Where the lead leaves a micro servo it needs protection from the case's edge, and the gap round it has to be closed to coarse dust. The lead is three round cores of 1.0 mm, side by side, centred 0.95 mm below the joint between the case's two halves.

The lower half has an open notch in its end wall, 4.4 wide and 2.15 deep from the joint; the wall is 1.2 thick. Inside the wall is a flat seat, 5.7 wide and reaching 2.8 below the joint, with 0.75 of room along the lead. Outside, keep within 1 mm of the wall. The upper half closes flat over the notch and must press your part onto the lead. It has to stay in place when the lead is moved about. When your part goes on, the lead already has its board at one end and its plug, 7.9 x 2.6, at the other. We need 20,000 a year.

The part has to yield round three cores and still stay in its notch, so I mould it in TPE.

The neck is 4.4 wide and 1.2 long, the size of the notch. Its height is 2.4 against a notch of 2.15, so closing the case squeezes it by 0.25 onto the lead. The slot through it is 3.0 x 1.0, the lead's own outline, with 0.7 of rubber on every side. Closed all round, the slot couldn't take this lead: a plug of 7.9 x 2.6 doesn't go through 3.0 x 1.0, and the board is at the other end. So after moulding, a knife slits the part from the middle of the slot up through the 0.7 of rubber to the flat top, along its whole 2.6, and the cores are pressed in one by one. In the case, the upper half lies over the slit and keeps the cores in.

A flange 0.7 thick on each side of the wall keeps the neck from sliding in or out. The flanges stand 0.6 beyond the neck at the sides and below, which fits the inner seat. At the top they are flush with the neck, because the upper half closes there. That flat top also serves as the mould's parting face. The flanges' lower corners are rounded to R0.6.

CAD program (build123d, mm):

```python
"""Grommet. The origin is the middle of the neck, on the lead's axis, 0.95 below the joint of the case; Z points up."""

from build123d import *

LENGTH = 23.5
OUTPUT_X = -5.5
POCKET_R = 5.05
LEAD_D = 1.0
GROMMET_WALL = 0.7
GROMMET_FLANGE = 0.6
GROMMET_SLIT = 0.05  # a knife cut, which takes no rubber away; drawn this wide only to show it
NECK_W, NECK_H, NECK_LENGTH = 3 * LEAD_D + 2 * GROMMET_WALL, LEAD_D + 2 * GROMMET_WALL, OUTPUT_X - POCKET_R + LENGTH / 2


def grommet_body():
    """A neck in the bottom cover's notch and a flange on each side of the wall; the lead runs along X."""
    with BuildPart() as body:
        Box(NECK_LENGTH, NECK_W, NECK_H)
        for side in (-1, 1):
            with BuildSketch(Plane.YZ.offset(side * NECK_LENGTH / 2)):
                with Locations((0, -GROMMET_FLANGE / 2)):
                    Rectangle(NECK_W + 2 * GROMMET_FLANGE, NECK_H + GROMMET_FLANGE)
            extrude(amount=side * GROMMET_WALL)
        fillet(body.edges().filter_by(Axis.X).group_by(Axis.Z)[0], GROMMET_FLANGE)
    return body.part


def lead_section():
    with BuildSketch(Plane.YZ) as section:
        SlotOverall(3 * LEAD_D, LEAD_D)
    return section.sketch


with BuildPart() as grommet:
    add(grommet_body())
    extrude(lead_section(), amount=NECK_LENGTH + GROMMET_WALL, both=True, mode=Mode.SUBTRACT)
    # The slit from the slot to the flat top, through which the cores are pressed in
    Box(2 * (NECK_LENGTH + GROMMET_WALL), GROMMET_SLIT, NECK_H, align=(Align.CENTER, Align.CENTER, Align.MIN), mode=Mode.SUBTRACT)

result = grommet.part
```
